A spring balancer hangs behind a 25 mm column, and this part steadies its lower end on the bridge below. Datum is the column's axis at the bridge's top face, x forwards, z up. The bridge is 40 mm wide, has M5 threads at x -18.5, y ±13, and is notched for the rope from x -39 to -23. The balancer's rope guide, 14 mm across, stands upright at x -35, y 0 and ends at z 24; it comes in from behind, and then pushes backwards with 28 N. A U-shaped sheet cover, 60.6 mm wide inside with its nose centred at x -15, encloses the part from z 8 upwards and is held by M4 screws on the +y side at x -43 and -25, z 19. We build 150 a year.

The foot has to stand on a narrow land, catch the rope guide and give the cover something to screw to. It is milled from 40 mm 6061-T6 plate, as body and rib together are 36 mm high. The body is 25 mm thick, with the cover's round-nosed outline at 60 mm width.

Only about 10 mm of bridge is left between the column's hole and the rope notch. The foot stands there on a rib 9 mm wide and 11 mm high, which also lifts the body just above the cover's lower edge. Two M5 screws go down through the rib, sunk in the top, and fix the foot's direction. The column only passes through, so its hole is an easy 25.1 mm.

A 15 mm slot, open to the rear, takes the guide with 0.5 mm each side. Once the guide is in, an M5 screw across the slot at z 29 closes it, and the guide rests on that screw. Two M4 threads, 8 mm deep, hold the cover.

The part in build123d (millimetres):

```python
"""Holder foot.

X = 0 is the centre of its round nose, 15 behind the column's axis, and Z = 0 the body's underside, 11 above the bridge's top face.
COLUMN_X, ROPE_X, NOSE_X and STAY_X are counted from the middle of the whole stand, and BRIDGE_Z, FOOT_Z, STAY_Z and SHELL_FOOT_Z from its underside.
"""

import math
from build123d import *

PITCH = {3: 0.5, 4: 0.7, 5: 0.8, 6: 1.0, 8: 1.25, 10: 1.5}  # ISO 261 coarse
TAP_DRILL = {4: 3.3, 5: 4.2, 6: 5.0, 8: 6.8, 10: 8.5}
CLEARANCE = {4: 4.5, 5: 5.5, 6: 6.6, 8: 9.0, 10: 11.0}  # ISO 273 medium
COUNTERBORE = {4: (8, 5), 5: (10, 5.5), 6: (11, 6.5), 8: (15, 9)}  # diameter and depth for ISO 4762 heads
DRILL_ANGLE = 140
DRILL_PAST = 3  # pitches of drilled hole under a blind thread
EDGE = 0.5  # lead-in of the column's hole
COLUMN_PITCH = 150
COLUMN_X = COLUMN_PITCH / 2
BRIDGE_W = 40
BRIDGE_T = 25
BRIDGE_Z = 786
BRIDGE_TOP = BRIDGE_Z + BRIDGE_T
ROPE_OFFSET = 35  # behind the front column
ROPE_X = COLUMN_X - ROPE_OFFSET
NOSE_X, NOSE_R = 60, 30
HOLDER_COLUMN = COLUMN_X - NOSE_X
SLOT_R = 5
FOOT_Z, FOOT_T, FOOT_REAR, FOOT_BORE = 822, 25, -36, 25.1
RIB_X, RIB_W, RIB_H = -3.5, 9, FOOT_Z - BRIDGE_TOP  # the foot stands on the bridge by this rib
FOOT_SCREW_PITCH = 26  # two M5 through the rib clock it
OUTLET_D = 14
OUTLET_PLAY = 0.5
ROPE_SLOT, ROPE_SLOT_END = OUTLET_D + 2 * OUTLET_PLAY, ROPE_X - NOSE_X + OUTLET_D / 2 + OUTLET_PLAY
STAY_X, STAY_Z = ROPE_X - (OUTLET_D + 5) / 2, 840  # an M5 across the slot: the rope's pull presses the guide on it with 28 N
SHELL_SCREW_X, SHELL_FOOT_Z, SHELL_THREAD = (-28, -10), 830, 8  # on the far side
DOWN = (Align.CENTER, Align.CENTER, Align.MAX)
NEAR = (90, 0, 0)
FAR = (-90, 0, 0)
BELOW = (180, 0, 0)


def drill_point(d):
    return d / 2 / math.tan(math.radians(DRILL_ANGLE / 2))


def plain_hole(d, depth):
    """A flat-ended hole under the current locations."""
    Cylinder(d / 2, depth, align=DOWN, mode=Mode.SUBTRACT)


def drilled_hole(d, depth):
    """A blind hole that ends in the drill's point."""
    plain_hole(d, depth)
    with Locations((0, 0, -depth)):
        Cone(0, d / 2, drill_point(d), align=DOWN, mode=Mode.SUBTRACT)


def tapped_hole(size, depth):
    """A blind thread, drawn at its major diameter, with the core hole under it."""
    plain_hole(size, depth)
    drilled_hole(TAP_DRILL[size], depth + DRILL_PAST * PITCH[size])


def lead_in(d, size=EDGE):
    Cone(d / 2, d / 2 + size, size, align=DOWN, mode=Mode.SUBTRACT)


def cap_screw_hole(size, depth):
    plain_hole(CLEARANCE[size], depth)
    plain_hole(*COUNTERBORE[size])


def nose_plan(rear, radius):
    """A half round at X = 0, and straight sides back to rear."""
    with BuildSketch() as plan:
        with BuildLine():
            Polyline((0, radius), (rear, radius), (rear, -radius), (0, -radius))
            ThreePointArc((0, -radius), (radius, 0), (0, radius))
        make_face()
    return plan.sketch


FOOT_SCREWS = [(RIB_X, side * FOOT_SCREW_PITCH / 2) for side in (-1, 1)]

with BuildPart() as foot:
    extrude(nose_plan(FOOT_REAR, NOSE_R), FOOT_T, dir=(0, 0, 1))
    with BuildSketch():
        with Locations((ROPE_SLOT_END, 0)):
            RectangleRounded(2 * NOSE_R, ROPE_SLOT, SLOT_R, align=(Align.MAX, Align.CENTER))
    extrude(amount=FOOT_T, mode=Mode.SUBTRACT)
    with Locations((RIB_X, 0, 0)):
        Box(RIB_W, BRIDGE_W, RIB_H, align=DOWN)
    with Locations(Location((HOLDER_COLUMN, 0, FOOT_T)), Location((HOLDER_COLUMN, 0, 0), BELOW)):
        plain_hole(FOOT_BORE, FOOT_T)
        lead_in(FOOT_BORE)
    with Locations(*[(x, y, FOOT_T) for x, y in FOOT_SCREWS]):
        cap_screw_hole(5, FOOT_T + RIB_H)
    with Locations(Location((STAY_X - NOSE_X, -NOSE_R, STAY_Z - FOOT_Z), NEAR)):
        cap_screw_hole(5, NOSE_R)
        plain_hole(5, 2 * NOSE_R)
    with Locations(*[Location((x, NOSE_R, SHELL_FOOT_Z - FOOT_Z), FAR) for x in SHELL_SCREW_X]):
        tapped_hole(4, SHELL_THREAD)

result = foot.part
```
